- Job: carry a cable tray along the side of an overhead steel beam, 4 m above the floor.
- Beam: plumb side face, 10 mm structural steel wall. Datum: that face and the beam's bottom edge.
- Tray: folded sheet, 200 mm wide, its underside 130 mm above the datum edge, from 10 to 210 mm out. It has 6.6 mm holes 24 and 196 mm out, and is screwed from above; nobody can hold a nut below.
- Load: 200 N of tray, cables and drag chain, centred 110 mm out.
- Room: a carriage passes underneath. More than 40 mm out, stay at least 95 mm above the datum edge. The carriage's upright mast passes outside the tray, its near face 232 mm out: end short of it.
- Indoors, dust and oil mist, painted surroundings.
- 240 a year.

The bracket is a cantilever that must also hold the tray's screws. A 50 mm strip of S235, laser cut and folded once, does both with no joint of its own.

It is 8 mm thick. The load gives 200 N × 110 mm = 22 N·m; on 50 × 8² / 6 = 533 mm³ that is 41 MPa. The same thickness takes tapped M6 holes with a full 8 mm of thread, so no nuts are needed below.

The arm is 215 mm long and just passes the tray's outer edge. The 80 mm leg hangs down flat against the beam, clear of the carriage, and is welded along its sides. The inner bend radius is 12 mm, so the flat begins 20 mm out. The first M6 thread, at 24 mm, just clears the bend, by 1 mm. Cut in the flat strip, that hole would be pulled out of round in folding, so both holes are drilled and tapped after it.

The part in CadQuery (millimetres):

```python
"""Tray bracket. y runs out from the beam's side face; z = 0 is the tray's underside, 130 mm above the beam's bottom edge."""

import cadquery as cq

BEAM_W = 400
TRAY_Y = 310
TRAY_SCREW_Y = 86
BRACKET_W, BRACKET_T, BRACKET_PATH = 50, 8, [(215, 0), (0, 0), (0, -80)]
BRACKET_TAPS = [(0, TRAY_Y - BEAM_W / 2 + y) for y in (-TRAY_SCREW_Y, TRAY_SCREW_Y)]
TAP_D = 6

(reach, _), _, (_, foot) = BRACKET_PATH

# The section of the sheet, with an inner radius of 1.5 thicknesses
result = (
    cq.Workplane("YZ")
    .polyline(BRACKET_PATH + [(BRACKET_T, foot), (BRACKET_T, -BRACKET_T), (reach, -BRACKET_T)])
    .close()
    .extrude(BRACKET_W / 2, both=True)
    .edges(cq.selectors.NearestToPointSelector((0, 0, 0)))
    .fillet(2.5 * BRACKET_T)
    .edges(cq.selectors.NearestToPointSelector((0, BRACKET_T, -BRACKET_T)))
    .fillet(1.5 * BRACKET_T)
    .faces(">Z")
    .workplane(origin=(0, 0, 0))
    .pushPoints(BRACKET_TAPS)
    .hole(TAP_D)
)
```
